- Bearing for one end of a toy's driven front axle. It is threaded on the axle first, then dropped into the chassis with it.
- Axle: 2 mm nickel-plated wire at 278 rpm. Its ends are knurled to grip the wheels, 2.1 mm over the crests, and the bearing has to pass over them.
- Datum: the outside of the chassis wall, on the axle's axis.
  - The wall is 1.35 mm thick and has a round-bottomed notch, 4.1 mm wide and open at the top. The shell closes it, and its wall stands 0.05 mm proud of the datum.
  - Inward, a sliding fork passes 2.2 mm from the datum.
  - Outward, the wheel's boss, 4.4 mm wide, ends 2.9 mm from the datum. Side loads on the wheel end up here.
- Load: 12.5 N when a child leans on the toy, next to nothing in normal running.
- Friction matters: the motor has a fifth of a watt. No grease, no upkeep.
- Two a toy, 200,000 a year.

Steel wire running straight in the chassis's open notch would rub a line into it. A loose acetal bush gives a full bore and runs dry with little friction. At 12.5 N the pressure is 12.5 / (2 x 3.7) = 1.7 MPa, which is light for acetal. A ball bearing would gain little and cost far more.

The bore is 2.15 mm, so it passes over the knurls with 0.05 mm to spare, and a slightly bent wire still turns freely. Both mouths have a lead-in for threading.

The neck is 4 mm thick, 0.1 mm less than the notch, and lies still while the axle turns. It is 1.7 mm long: enough to cross the wall, and about half a millimetre short of the fork.

The collar is 5 mm wide and 2.6 mm long. Its shoulder bears on the shell's wall and its outer end faces the wheel's boss with 0.25 mm of play. So the collars also keep the axle centred.

CAD program (build123d, mm):

```python
"""Front bush. z = 0 is the collar's shoulder, 0.05 mm outward of the chassis wall's outside; +z points to the wheel."""

import math
from build123d import *

DRAFT = 1
LEAD_IN = 0.3
FRONT_FACE_Y = 31.5
BUSH_BORE = 2.15
BUSH_NECK_D = 4
BUSH_COLLAR_D = 5
FRONT_NECK_L = 1.7
END_PLAY = 0.25  # between each hub and its bush's collar
HUB_BOSS_L = 10
FRONT_WELL_Y = 18.6
COLLAR_OFF = 0.05  # the bushes' collars bear on the shell's walls, which lean out so far
FRONT_BUSH_Y = FRONT_WELL_Y + COLLAR_OFF


def tan(degrees):
    return math.tan(math.radians(degrees))


def outline(*points):
    """A face with straight sides."""
    with BuildSketch() as sketch:
        with BuildLine():
            Polyline(*points, close=True)
        make_face()
    return sketch.sketch


def turned(*points):
    """A profile (radius, z) revolved about z."""
    with BuildPart() as solid:
        revolve(Plane.XZ * outline(*points), Axis.Z)
    return solid.part


def hole(x, y, d, mouth, floor, angle=0):
    """A round hole from its mouth to its floor, with a lead-in; it narrows by the draft angle."""
    lead = math.copysign(LEAD_IN, floor - mouth)
    return Pos(x, y) * turned((0, mouth), (d / 2 + LEAD_IN, mouth), (d / 2, mouth + lead), (d / 2 - abs(floor - mouth) * tan(angle), floor), (0, floor))


collar = FRONT_FACE_Y - HUB_BOSS_L - END_PLAY - FRONT_BUSH_Y
neck = FRONT_NECK_L

r = BUSH_NECK_D / 2
with BuildPart() as part:
    add(turned((0, collar), (BUSH_COLLAR_D / 2 - collar * tan(DRAFT), collar), (BUSH_COLLAR_D / 2, 0), (r, 0), (r, LEAD_IN / 2 - neck), (r - LEAD_IN / 2, -neck), (0, -neck)))
    for mouth in (-neck, collar):
        add(hole(0, 0, BUSH_BORE, mouth, 0), mode=Mode.SUBTRACT)

result = part.part
```
